- Two of these carry each floating brush head of a cleaning robot; 800 a year.
- Datum: the pivot, a 10 mm pin across a fork. The fork's slot is 23 mm wide. Its floor lies 17.5 mm below the pin's axis and runs to 55 mm ahead of it.
- The head's beam, 40 mm high, has its rear face 103 mm ahead and its middle 6 mm above the pin. A slot 8.2 mm wide, with lips 4.5 mm deep, runs along that face. An M6 screw comes through the beam.
- The head must stop at 6 degrees up. Downwards, its rest must be adjustable anywhere to 5 degrees.
- Worst load: the head hangs free. Its motor and chain sit at one end, so about 130 N of its 142 N come on the nearer arm, taken as 227 mm ahead of the pin.
- Spray and grit; the head comes off often.

The arm is a flat lever, so I laser-cut it from 20 mm 6061 and mill only the end that meets the beam. In the 23 mm slot it has 1.5 mm each side, so its faces can stay raw.

The rest is an M8 screw, 40 mm ahead of the pin. A free-hanging head presses the one nearer the motor down with 130 x 227 / 40 = 738 N. The arm is about 27 mm high there. With the thread taken off, the stress is 24,300 / 1,436 = 17 MPa.

The tail reaches 25 mm behind the pin and 15 mm below it. At 6 degrees up its corner meets the fork's floor, which makes the upper stop without another piece. Ahead of the pin the underside rises from 15 to 10 mm, or it would strike the floor at 5 degrees down.

At the beam, a tongue 8 mm high and 3 mm deep enters the slot and keeps the joint square. Shoulders 36 mm high take the bending, and one M6 thread pulls them tight. The pin's hole is reamed to 10.1 mm.

The model, in CadQuery:

```python
"""Head arm. The origin is the pivot; the tongue at its end lies in the beam's slot."""

import cadquery as cq
from cadquery.selectors import NearestToPointSelector

BEAM_AT = (-104, 16)
BEAM = 40
PIVOT_AT = (-227, 10)
ARM_T = 20
HEAD_PIN = 10
ARM_HALF, ARM_TAIL, DEPTH_SCREW_X, TONGUE = 15, 25, 40, (3, 8)

ARM_END, ARM_RISE = BEAM_AT[0] - BEAM / 2 - PIVOT_AT[0], BEAM_AT[1] - PIVOT_AT[1]
ARM_OUTLINE = [
    (-ARM_TAIL, -ARM_HALF),
    (5, -ARM_HALF),
    (60, -10),
    (ARM_END, ARM_RISE - 18),
    (ARM_END, ARM_RISE - TONGUE[1] / 2),
    (ARM_END + TONGUE[0], ARM_RISE - TONGUE[1] / 2),
    (ARM_END + TONGUE[0], ARM_RISE + TONGUE[1] / 2),
    (ARM_END, ARM_RISE + TONGUE[1] / 2),
    (ARM_END, ARM_RISE + 18),
    (60, ARM_HALF),
    (-ARM_TAIL, ARM_HALF),
]

arm = (
    cq.Workplane("XY")
    .polyline(ARM_OUTLINE)
    .close()
    .extrude(ARM_T)
    .edges(
        NearestToPointSelector((5, -ARM_HALF, ARM_T / 2))
        + NearestToPointSelector((60, -10, ARM_T / 2))
        + NearestToPointSelector((60, ARM_HALF, ARM_T / 2))
    )
    .fillet(20)
    .edges(NearestToPointSelector((-ARM_TAIL, ARM_HALF, ARM_T / 2)))
    .fillet(12)
)

# Pivot hole, reamed
arm = arm.faces(">Z").workplane(origin=(0, 0, 0)).hole(HEAD_PIN + 0.1)

# M8 for the depth screw, right across the arm
depth_screw = (
    cq.Workplane("XZ", origin=(DEPTH_SCREW_X, ARM_HALF, ARM_T / 2))
    .circle(8 / 2)
    .extrude(2 * ARM_HALF)
)

# M6 in the tongue's end; the drill goes three pitches further than the thread
tongue_end = cq.Workplane("ZY", origin=(ARM_END + TONGUE[0], ARM_RISE, ARM_T / 2))
tongue_screw = tongue_end.circle(6 / 2).extrude(23).union(tongue_end.circle(5 / 2).extrude(23 + 3 * 1))

result = arm.cut(depth_screw).cut(tongue_screw)
```
